This wall closes the rear of the electrics box under a delivery cart's shelves. Datum: its lower edge and the cart's centreline, with x to the cart's right as seen from the front. It fits between side panels 282 mm apart, stands in a 9 mm wide seat on the floor, and reaches the lid's underside 66.5 mm up. The side panels have holes for 2.5 mm wood screws 15.5 and 45.5 mm up, 4.5 mm in from the outer face. At 31.5 mm up it carries an M12 fuse holder (x = -66; 11 mm thread, 3 mm nut), an M16 charge socket (x = 66; 12 mm thread, 4 mm nut) and an M12 cord gland (x = 104; 15 mm thread, 5 mm nut). A bracket for a light mast takes M4 bolts at x = ±11, 43.5 mm up. It is wiped daily. Ten a year.

The seat and the screw line fix a 9 mm board. Painted plywood glues to its neighbours and holds screws, and a router cuts it to 282 x 66.5 mm without tooling.

Thickness is the difficulty. The fuse holder would need 9 + 3 = 12 mm of thread and has 11; the charge socket would need 13 mm and has 12. A pocket 34 mm across and 5 mm deep behind each leaves a 4 mm panel, so both nuts engage fully and there is room to turn them. The outer face stays flat for the parts' flanges. The cord gland needs 9 + 5 = 14 mm and has 15, so it takes the full board.

Holes are 12.2, 16.2 and 12.2 mm for the three fittings, and 4.5 mm for the bracket. Each end has two 1.8 mm pilot holes, 15 mm deep, so that the wood screws do not split the plies.

The part in build123d (millimetres):

```python
"""Box back, lying on its outer face: y is the height above its lower edge, and z the depth into the box.

Values named _z are heights above the ground.
"""

from build123d import *

ply = 9
body_w = 300
body_z = 224
box_h = 88
floor_lift = 5  # the floor is housed above the lower edge of the side panels
inner_w = body_w - 2 * ply
floor_z = body_z + floor_lift
lid_top = body_z + box_h
lid_z = lid_top - ply
tongue_t = 7.5
back_z = floor_z + tongue_t  # the back stands in a rebate of the floor
back_h = lid_z - back_z
pilot_d = 1.8
pilot_deep = 15
wall_screws = (28, 58)  # above the lower edge of the sides
hole = {3: 3.4, 4: 4.5, 5: 5.5, 6: 6.6, 8: 9}  # clearance holes
bracket_bolt_x = 11
bracket_bolt_z = 280
gland_hole = 12.2
fuse_x, fuse_hole, charge_x, charge_hole, stop_gland_x = -66, 12.2, 66, 16.2, 104  # in the back wall
service_z, service_pocket = 268, (34, 5)
sides = (-1, 1)
low = (Align.CENTER, Align.CENTER, Align.MIN)


def box_corners(w, y0, y1, r=0):
    return [(w / 2, y0, r), (w / 2, y1, r), (-w / 2, y1, r), (-w / 2, y0, r)]


def outline(points):
    """A sketch through corners (x, y, radius)."""
    with BuildSketch() as plan:
        Polygon(*[p[:2] for p in points], align=None)
        for x, y, r in points:
            if r:
                fillet(plan.vertices().sort_by_distance((x, y, 0))[0], r)
    return plan.sketch


def drill(at, along, d, deep):
    """Takes a hole out of the part being built."""
    with Locations(Plane(at, z_dir=along)):
        Cylinder(d / 2, deep, align=low, mode=Mode.SUBTRACT)


def edge_pilots(x, ys):
    for s in sides:
        for y in ys:
            drill((s * x, y, ply / 2), (-s, 0, 0), pilot_d, pilot_deep)


def flat_piece(points, t, holes=()):
    """A plate through corners (x, y, radius), with holes (x, y, d)."""
    with BuildPart() as part:
        extrude(outline(points), amount=t)
        for x, y, d in holes:
            drill((x, y, 0), (0, 0, 1), d, t)
    return part.part


back_outline = box_corners(inner_w, 0, back_h)
service_holes = [(x, service_z - back_z, d) for x, d in ((fuse_x, fuse_hole), (charge_x, charge_hole))]
back_holes = [*((s * bracket_bolt_x, bracket_bolt_z - back_z, hole[4]) for s in sides), *service_holes, (stop_gland_x, service_z - back_z, gland_hole)]
back_pockets = [(x, y) for x, y, _ in service_holes]
back_screws = [body_z + h - back_z for h in wall_screws]

with BuildPart() as part:
    add(flat_piece(back_outline, ply, back_holes))
    for x, y in back_pockets:
        drill((x, y, ply), (0, 0, -1), *service_pocket)
    edge_pilots(inner_w / 2, back_screws)

result = part.part
```
